20,000 times a year, a car door handle needs a pivot that joins its lever, return spring and bracket for good. Measured from the middle between two 2 mm steel bracket walls, whose inner faces are 20.4 mm to each side at the pivot, where each wall is pressed 1 mm inwards to form a flat seat 14 mm wide for the pivot's ends, the far wall has an 8 mm hole and the near one a 6.4 mm hole; the lever's 8 mm bore lies from 4.6 to 20.3 mm on the far side, and a spring coil, 8.8 mm inside when fully wound, fills the rest. The pivot goes in from the far side once these are in place, and may stand 5 mm out of each wall. The walls must not be drawn together, since the lever has only 0.1 mm to spare at the far wall. It carries up to 770 N across its axis at the lever, which turns 36° on it, 50,000 times, in a dry cabin.

Entry from one side and a permanent joint point to a semi-tubular rivet, cold headed in C10C steel and zinc plated.

The shank is 7.88 mm, which leaves 0.12 mm in the lever's bore; plating takes half of that. With 770 N at the lever's middle, 12.5 mm off centre, the bending moment is 770 × 8.9 × 33.9 / 42.8 = 5,400 N mm, and the stress 5,400 / 48 = 113 MPa, low for this steel.

Under the 12 mm head, a knurled neck of 8.08 mm presses into the far wall's 8 mm hole, so the rivet does not turn with the lever. At the near wall the shank steps down to a 6.3 mm tube. The shoulder bears on the wall's inner face and holds the 40.8 mm while the end is rolled over outside to a 10.6 mm rim.

The hollow is 4.7 mm wide, leaving a 0.8 mm wall to roll, and 4 mm deep before its conical end. Head and rim fit the 14 mm seats and stand 2 and 1.5 mm out of them, so 1 and 0.5 mm out of the walls.

CAD program (CadQuery, mm):

```python
"""Rivet. A shouldered, semi-tubular rivet along z. With a tail, it is the rivet before its rim is rolled over."""

import cadquery as cq

SHEET = 2
WALL_Y = 23.4
SEAT_DEPTH = 1
SEAT_Y = WALL_Y - SHEET - SEAT_DEPTH  # the seats' inner faces
BORE_D, TAIL_HOLE_D = 8, 6.4
PLAY = 0.12  # plating takes half of it
SHANK_D, TUBE_D = BORE_D - PLAY, TAIL_HOLE_D - 0.1  # the near wall is clamped on the shoulder between them
NECK_D, NECK_L = BORE_D + 0.08, 1.7  # knurled, and pressed into the far wall
HEAD_D, HEAD_H, HOLLOW_DEPTH, LEAD = 12, 2, 4, 0.4
HOLLOW_D, RIM_D = 4.7, 10.6


def outline(corners):
    """A face through the corners, each rounded by its radius."""
    points = [corner[:2] for corner in corners]
    face = cq.Sketch().polygon(points + points[:1])
    for u, v, radius in corners:
        if radius:
            face = face.reset().vertices(cq.selectors.NearestToPointSelector((u, v, 0))).fillet(radius)
    return face.reset()


def rivet_section(tail):
    """Half the rivet's section, head up, with a straight tube that stands so far out of the seat."""
    neck, shank, tube, hollow, seat = NECK_D / 2, SHANK_D / 2, TUBE_D / 2, HOLLOW_D / 2, SEAT_Y + SHEET
    nose = [(tube, 2 * LEAD - seat - tail, 0), (tube - LEAD, -seat - tail, 0)] if tail else [(tube, -seat, 0)]
    return outline([(0, seat + HEAD_H, 0), (HEAD_D / 2, seat + HEAD_H, 1.5), (HEAD_D / 2, seat, 0.3), (neck, seat, 0),
                    (neck, seat - NECK_L, 0), (shank, SEAT_Y, 0), (shank, -SEAT_Y, 0.2), (tube, -SEAT_Y, 0), *nose,
                    (hollow, -seat - tail, 0), (hollow, HOLLOW_DEPTH - seat, 0.5), (0, HOLLOW_DEPTH + 1 - seat, 0)])


tail = 0

curl = (RIM_D - HOLLOW_D) / 4
rivet = cq.Workplane("XZ").placeSketch(rivet_section(tail)).revolve(360, (0, 0), (0, 1))
if not tail:
    wall = (TUBE_D - HOLLOW_D) / 2
    middle, seat = HOLLOW_D / 2 + curl, -SEAT_Y - SHEET
    rim = (
        cq.Workplane("XZ")
        .moveTo(HOLLOW_D / 2, seat)
        .threePointArc((middle, seat - curl), (RIM_D / 2, seat))
        .lineTo(RIM_D / 2 - wall, seat)
        .threePointArc((middle, seat - curl + wall), (TUBE_D / 2, seat))
        .close()
        .revolve(360, (0, 0), (0, 1))
    )
    rivet = rivet.union(rim)

result = rivet
```
